A small robot's torso has a pocket in its left side, where two screw wells about 6.7 mm wide open. We need the inlay that hides them and continues the torso's curved skin. From the pocket's centre, the pocket is 57.2 mm long and 10.9 mm high at its floor with 5 mm corners, its walls lean outward by 1 degree, and the wells lie 10.4 mm ahead and 3.4 mm behind. The skin runs 6 to 9 mm outboard of the pocket's floor. That floor is 1.8 mm thick, and at mid-height it has an opening at each end, 5.2 mm high and reaching 2.4 mm inward. Children will pick at the inlay, so it should stand a pull of 20 N, yet a technician must be able to pry it out unharmed. It lives indoors and is wiped with a damp cloth. 5,000 a year.

The inlay must look like part of the torso, stay on under fingers and still come off, so I give it snap arms and no glue. It is an ABS moulding 1.8 mm thick, cut to the torso's own surface and 0.2 mm smaller all round than the pocket is at its floor. Since the pocket widens outward, the line round the inlay is about 0.3 mm wide at the skin.

An arm at each end, 4 mm wide and 1.2 mm thick, passes through the floor's opening. Its 0.75 mm barb catches behind the floor. The barb's back slopes, so it holds against a straight pull, by estimate 30 N, and slides free when pried. That figure is to be tested.

A skin this thin would dish under a thumb if only its ends were held. Three ribs, 0.9 mm thick at the foot, therefore stand on the pocket's floor. One passes between the two screw wells and the others lie outside them. The ribs and the arms' inner faces form in the core. The arms stand flush with the inlay's edge, so the mould's outer half reaches past that edge to form their outer faces and the barbs' backs, and no slide is needed.

The ribs are this thin to keep sink marks off the visible face. Their draft thickens them toward the skin: from 1.1 mm at the foot they would reach 1.3 mm there, 70% of the skin's thickness, where about 60% is the usual limit. From 0.9 mm they reach 1.1 mm, which is about 60%. The arms' roots, 1.2 mm thick, are to be checked for sink on the first mouldings.

The model, in build123d:

```python
"""Shoulder left, drawn in its place on the torso: x points outward, -y ahead and z up.
The centre of the pocket's floor is at x = 46.5, y = -0.5, z = 90.95."""

import math
from functools import cache
from build123d import *

TORSO_ROWS = [  # z, half width, front, rear, half width and height of the chest band
    (19, 24, -36, 38, 12, 0), (19.4, 45, -51.5, 53.5, 18, 0), (22.5, 54, -59, 62, 24, 0), (35, 56, -63, 66, 27, 0), (47, 56, -64, 67.5, 27, 1),
    (56, 56, -69.5, 67, 26, 6), (68, 56, -69.5, 65, 24, 8), (84, 56, -63, 59, 22, 9), (99, 53.5, -56, 50, 21.5, 10), (109, 46, -50.5, 42, 20.5, 9),
    (113.5, 27.5, -47.5, 27.5, 19, 2), (121, 27.2, -42.5, 27, 18, 1), (130, 27.2, -37, 27, 18, 1)]
THIN = 1.8
DRAFT = 0.75
SHUT_OFF = 3  # the draft of faces at which the mould's halves shut on each other
HOOK_W, HOOK_T, HOOK_BARB, HOOK_NOSE, REST_T = 4, 1.2, 0.75, 2.3, 0.9  # an inlay's snap arms, and the feet of the ribs that it stands on
HOOK_BACK = HOOK_BARB / math.tan(math.radians(60))  # the height of a barb's back
SIDE = Plane.YZ


def oblong(u0, u1, v0, v1, r):
    return [(u0, v0, r), (u1, v0, r), (u1, v1, r), (u0, v1, r)]


SHOULDER = oblong(-29, 28, 85.6, 96.3, 5)
SHOULDER_FLOOR, SHOULDER_Z = 46.5, 91
SHOULDER_HOOKS, SHOULDER_RESTS = (SHOULDER, SHOULDER_Z, SHOULDER_FLOOR - THIN), [((y, 87.5), (y, 94.5)) for y in (-20, -4, 17)]


def blend(points, t, closed=False):
    """The point at t of the cubic B-spline that the points control."""
    count = len(points)
    first = math.floor(t) if closed else min(max(math.floor(t), 0), count - 2)
    f = t - first
    if not closed:
        points = [*points, [2 * a - b for a, b in zip(points[-1], points[-2])], [2 * a - b for a, b in zip(points[0], points[1])]]
    weights = ((1 - f) ** 3, 3 * f**3 - 6 * f * f + 4, -3 * f**3 + 3 * f * f + 3 * f + 1, f**3)
    near = [points[(first + k - 1) % len(points)] for k in range(4)]
    return [sum(w * p[i] for w, p in zip(weights, near)) / 6 for i in range(3)]


def ring(net, t, depth=0.0, flat=None):
    """The section at t of the skin over a net of control points, moved inward by depth; flat is the coordinate that is kept level."""
    here, behind, ahead = ([blend(column, t + dt) for column in zip(*net)] for dt in (0, -0.01, 0.01))
    count, points = 2 * len(here), []
    for k in range(count):
        along = Vector(blend(ahead, k / 2, True)) - Vector(blend(behind, k / 2, True))
        around = Vector(blend(here, k / 2 + 0.01, True)) - Vector(blend(here, k / 2 - 0.01, True))
        points.append(list(Vector(blend(here, k / 2, True)) + along.cross(around).normalized() * depth))
    if flat is not None:
        level = sum(p[flat] for p in points) / count
        points = [[level if i == flat else v for i, v in enumerate(p)] for p in points]
    points, halves = [Vector(p) for p in points], []
    for start in (0, count // 2):
        run = [points[(start + k) % count] for k in range(count // 2 + 1)]
        ways = [(points[(k + 1) % count] - points[k - 1]) / 2 for k in (start, (start + count // 2) % count)]
        halves.append(Edge.make_spline(run, ways, parameters=list(range(len(run))), scale=False))
    return Wire(halves)


def lofted(net, depth, first, last, axis, steps=3):
    """The solid between sections first and last of a net whose rows follow that axis."""
    count = round((last - first) * steps)
    return Solid.make_loft([ring(net, first + (last - first) * k / count, depth, axis if k in (0, count) else None) for k in range(count + 1)])


def torso_net():
    rows = []
    for z, half, front, rear, band, proud in TORSO_ROWS:
        chest = front + proud
        depth = rear - chest
        side = [(0, front), (0.65 * band, front + 0.4), (band, front + 1.4 + 0.05 * proud), (0.8 * band + 0.2 * half, chest + 0.03 * depth),
                (0.96 * half, chest + 0.06 * depth), (half, chest + 0.32 * depth), (half, rear - 0.32 * depth),
                (0.95 * half, rear - 0.06 * depth), (0.45 * half, rear - 0.005 * depth), (0, rear)]
        plan = side + [(-x, y) for x, y in side[-2:0:-1]]
        rows.append([(x, y, z) for x, y in plan[5:] + plan[:5]])
    return rows


@cache
def torso_skin(depth=0.0):
    return lofted(torso_net(), depth, 0, len(TORSO_ROWS) - 1, 2)


def rounded(corners, grow=0.0):
    """The outline through corners (u, v, radius), listed anticlockwise, moved outward by grow."""
    arcs = []
    for before, (u, v, r), after in zip(corners[-1:] + corners[:-1], corners, corners[1:] + corners[:1]):
        tip = Vector(u, v)
        come, go = (tip - Vector(before[:2])).normalized(), (Vector(after[:2]) - tip).normalized()
        turn = math.atan2(come.cross(go).Z, come.dot(go))
        side = math.copysign(1, turn)
        out = [Vector(way.Y, -way.X) for way in (come, (come + go).normalized(), go)]
        centre = tip - come * r * abs(math.tan(turn / 2)) - out[0] * side * r
        radius = max(r + side * grow, 0.2) if r else 0
        centre += out[1] * (side * (r - radius) + grow) / math.cos(turn / 2)
        arcs.append([centre + way * side * radius for way in out])
    edges = []
    for arc, following in zip(arcs, arcs[1:] + arcs[:1]):
        if (arc[2] - arc[0]).length > 1e-4:
            edges.append(Edge.make_three_point_arc(*arc))
        if (following[0] - arc[2]).length > 1e-4:
            edges.append(Edge.make_line(arc[2], following[0]))
    return Wire(edges)


def prism(plane, corners, start, end, grow=0.0, draft=0.0):
    """The outline drawn from start to end along the plane's normal; it narrows by the draft on its way."""
    first = plane.offset(start) * rounded(corners, grow)
    if not draft:
        return Solid.extrude(Face(first), plane.z_dir * (end - start))
    return Solid.make_loft([first, plane.offset(end) * rounded(corners, grow - abs(end - start) * math.tan(math.radians(draft)))], ruled=True)


def rests(lines, floor):
    """The ribs on which an inlay stands in its pocket."""
    half = REST_T / 2
    return [prism(SIDE, oblong(y0 - half, y1 + half, z0 - half, z1 + half, 0.3), floor, floor + 10, draft=-DRAFT) for (y0, z0), (y1, z1) in lines]


def hook_band(z, catch, wide):
    """The band across an inlay in which its two hooks lie."""
    return prism(SIDE, oblong(-90, 90, z - wide / 2, z + wide / 2, 0), catch - HOOK_NOSE, catch + 14, draft=-SHUT_OFF)


def hooks(outline, z, catch):
    """A snap arm at each end of an inlay, flush with its edge: it goes in with 7 N, and its back holds 30 N and lets go when pried."""
    steps = [(6, -0.1), (0.05, 0), (0.05 - HOOK_BACK, HOOK_BARB), (-HOOK_BACK - 0.25, HOOK_BARB), (-HOOK_NOSE, -0.25)]
    skirt = Solid.make_loft([SIDE.offset(catch + x) * rounded(outline, grow) for x, grow in steps], ruled=True)
    skirt = skirt.fuse(prism(SIDE, outline, catch + steps[0][0], catch + 14, -0.1))
    return (skirt & hook_band(z, catch, HOOK_W)).cut(prism(SIDE, outline, catch - HOOK_NOSE, catch + 14, 0.15 - HOOK_T, 1.5)).solids()


def within(skin, features):
    """What of these features lies inside the skin."""
    return [solid for feature in features for solid in (feature & skin).solids()]


@cache
def make_shoulder_left():
    with BuildPart() as inlay:
        add(prism(SIDE, SHOULDER, SHOULDER_FLOOR, 60, -0.1))
        add(torso_skin(), mode=Mode.INTERSECT)
        add(torso_skin(THIN), mode=Mode.SUBTRACT)
        add(within(torso_skin(THIN / 2), [*rests(SHOULDER_RESTS, SHOULDER_FLOOR), *hooks(*SHOULDER_HOOKS)]))
    return inlay.part


result = make_shoulder_left()
```
